- Need: 600 a year, one for each rotary table.
- It clamps a small sliding pointer beside the platter's degree scale. The operator loosens it, shifts the pointer and tightens it again, by fingers or with a spanner.
- Datum: the pointer's top face, up positive. Millimetres.
- Pointer: 1.5 thick, with a slot 5.5 wide and 12 long.
- Under it is an iron pad, tapped M5, 9.5 deep.
- The platter's rim passes 10 from the screw's axis. Its degree lines reach 3 above the datum and must stay readable, as must the pointer's own line, which runs from the rim toward the screw.
- The clamping face lies at +28.5; work may overhang there.
- Coolant and oily hands.

The knob is screw and handle in one, turned from 11 mm hexagon bar in free-cutting steel and zinc plated. The bar's own flats give grip to oily fingers and fit a spanner.

The M5 stud is 9.5 mm long. Less the pointer's 1.5 mm it reaches 8 mm into the pad and does not bottom. The thread stops 2 mm short of the shoulder, in a 3.8 mm relief. That is deeper than the pointer is thick, so the shoulder always clamps the pointer before the thread runs out.

The shoulder is 9 mm across and, less its chamfer, bears about 1.4 mm on each side of the slot. It continues as a neck that lifts the hexagon to 7.5 mm, which is 4.5 mm above the tops of the degree lines. The narrow neck hides less of the scale than the hexagon would.

The hexagon is 8 mm high and its corners stay 3.6 mm off the rim. The top, at 15.5 mm, is 13 mm below the clamping face.

The model, in CadQuery:

```python
"""Pointer knob."""

import math
import cadquery as cq

KNOB_FLATS, KNOB_H, KNOB_NECK, KNOB_STUD, KNOB_DISH_D, KNOB_DISH = 11, 15.5, 7.5, 9.5, 8, 0.5

KNOB_RELIEF = (3.8, -2, 0)
relief_d, relief_z0, relief_z1 = KNOB_RELIEF

# The half section (r, z), ready to revolve
KNOB = [
    (0, -KNOB_STUD),
    (2.5 - 0.6, -KNOB_STUD),
    (2.5, -KNOB_STUD + 0.6),
    (2.5, relief_z0),
    (relief_d / 2, relief_z0),
    (relief_d / 2, relief_z1),
    (4.5 - 0.3, 0),
    (4.5, 0.3),
    (4.5, KNOB_NECK),
    (KNOB_FLATS / 2 - 0.2, KNOB_NECK),
    (KNOB_FLATS / 2 + 1, KNOB_NECK + 0.7),
    (KNOB_FLATS / 2 + 1, KNOB_H - 0.7),
    (KNOB_FLATS / 2 - 0.2, KNOB_H),
    (0, KNOB_H),
]

turned = cq.Workplane("XZ").polyline(KNOB).close().revolve(360, (0, 0), (0, 1))

knob = (
    cq.Workplane("XY", origin=(0, 0, -KNOB_STUD))
    .polygon(6, KNOB_FLATS / math.cos(math.pi / 6))
    .extrude(KNOB_STUD + KNOB_H)
    .intersect(turned)
)

dish = (
    cq.Workplane("XY", origin=(0, 0, KNOB_H - KNOB_DISH))
    .circle(KNOB_DISH_D / 2)
    .extrude(KNOB_DISH)
)

result = knob.cut(dish)
```
